Two joined laser beams leave a combiner block and travel 36 mm through the air to the flow cell of a benchtop cytometer. We want that gap enclosed. The same part holds a small cylinder lens that widens the laser spot.

Measure from the combiner's front face, along the beam. That face has a 6 mm beam hole with two M2.5 threads, 6 mm deep, 7 mm to either side of it. The lens is 6 mm in diameter and 2 mm thick. It belongs at the combiner's end, and its cylinder axis has to be set by turning it before it is fixed.

The cell's flat back stands at 36 mm. During alignment the cell turns up to 1.8 degrees about its upright axis, which lies 15 mm beyond that face, and it must not be pushed. The combiner is aligned too: its M3 screws stand in 3.8 mm holes, so it can shift 0.4 mm any way along the plate, and this part goes with it. Just below the beam, a hose fitting sticks out of the cell; near the cell this leaves 4.9 mm of radius. Stray reflections would reach the detectors. There is no load beyond handling. Quantity: 600 a year.

A flange, a tube and a lens seat on one axis make a turned part. It is aluminium 6061-T6, anodised black inside and out against reflections.

The tube is 7 mm outside with a 5 mm bore. Its 3.5 mm radius passes the hose fitting, which allows 4.9. It is 35.2 mm long and so ends 0.8 mm before the cell. When the cell turns 1.8 degrees, its back moves only 3.5 x tan 1.8° = 0.11 mm at the tube's edge. But the combiner can also shift 0.4 mm toward the cell, and together they take up 0.4 + 0.11 = 0.51 mm. A 35.7 mm tube, ending 0.3 mm before the cell, would clear the turn alone, but with the shift it could run into the cell by 0.21 mm and push it. The 35.2 mm tube keeps 0.8 - 0.51 = 0.29 mm.

The lens lies in a 6.1 mm seat, 2.5 mm deep, in the flange's face. The round seat lets it be turned to the right angle and then bonded, and the step down to the 5 mm bore sets its depth.

The flange is 20 mm wide, which covers the heads of two M2.5 screws beside the tube. At 7 mm thick it leaves a 12 mm screw 5 mm of thread in the combiner.

CAD program (OpenSCAD, mm):

```openscad
// Beam tube.

$fn = 96;

SMALL_SEAT = 6.1;
NOSE_SCREWS = [[-7, 0], [7, 0]];
BEAM_TUBE_L = 35.2;  // clears the cell however the two are aligned
BEAM_TUBE_D = 7;
BEAM_BORE = 5;
BEAM_FLANGE_D = 20;
BEAM_FLANGE_T = 7;
SHAPER_DEEP = 2.5;
eps = 0.01;

module rod(d, z0, z1) {
    translate([0, 0, z0])
        cylinder(d = d, h = z1 - z0);
}

module bores(d, places, deep = 12) {
    for (place = places)
        translate(place)
            rod(d, -deep, deep);
}

difference() {
    union() {
        rod(BEAM_FLANGE_D, 0, BEAM_FLANGE_T);
        rod(BEAM_TUBE_D, 0, BEAM_TUBE_L);
    }
    rod(BEAM_BORE, -eps, BEAM_TUBE_L + eps);
    rod(SMALL_SEAT, -eps, SHAPER_DEEP);  // for the lens that widens the spot
    bores(2.9, NOSE_SCREWS);
}
```
